- Keeps a round sight glass on the outside of a vacuum chamber's door.
- Datum: the window's axis and the door's outer face, in mm.
- Glass: 100 in diameter, 10 thick, lying on the door over an O-ring, which when free stands 0.75 out of its groove. A soft gasket, 100 outside, 80 inside and 1 thick, lies on the glass.
- Clear view through the door: 76 in diameter, to be kept.
- Door: six M5 threads on a circle of 116, 12 deep.
- A knob of 24 diameter stands beside the window, its axis 81.6 from the window's.
- In service, air presses the glass on the door. While the chamber is filled with gas, up to 70 mbar push it outward over the O-ring's middle circle of 87.
- The glass must not be strained by the screws.
- One per machine, 30 machines a year.

Glass breaks when a screw bends it, so the screws must never reach it. The ring has a pocket 11.3 deep, 0.3 more than the glass and its gasket, and its outer rim stands on the door, so that the six M5 screws press metal on metal however hard they are drawn up.

A pocket of just 11 has no play for this: with a glass 0.2 too thick, the rim stands 0.2 off the door and the screws press on the glass. In 11.3, glass and gasket, if together they measure 10.8 to 11.2, have 0.1 to 0.5 of play, and the O-ring's 0.75 takes that up.

The pocket is 100.6 wide, which keeps the glass 0.3 from the steel all round. A lip 4.7 thick holds the gasket. It bears 0.007 MPa x π / 4 x 87² = 42 N from the gas, and the O-ring's push.

The lip's bore is 80, wider than the view of 76, and its mouth opens to 84 for slanting looks. Outside, the ring measures 130. That leaves over 4 of steel on both sides of the 5.5 screw holes, and over 4 to the knob.

All faces but the holes are round, so it is turned, from 304 hollow bar, which saves boring out the middle. The holes are drilled in a jig.

The model, in OpenSCAD:

```openscad
// Window ring.

$fn = 240;

CLEAR_5 = 5.5;
WINDOW_D = 100;
WINDOW_T = 10;
POCKET = WINDOW_T + 1 + 0.3;  // glass, gasket and play, so that the rim stands on the door
WINDOW_PCD = 116;

eps = 0.01;

r = WINDOW_D / 2 + 0.3;

module holes(d, z0, z1, pcd, count) {
    for (k = [0 : count - 1])
        rotate([0, 0, k * 360 / count])
            translate([pcd / 2, 0, z0 - eps])
                cylinder(d = d, h = z1 - z0 + 2 * eps);
}

module ring() {
    difference() {
        rotate_extrude()
            polygon([
                [r, 0], [65, 0], [65, 15], [64, 16],
                [42, 16], [40, 14], [40, POCKET], [r, POCKET]
            ]);
        holes(CLEAR_5, 0, 16, WINDOW_PCD, 6);
    }
}

ring();
```
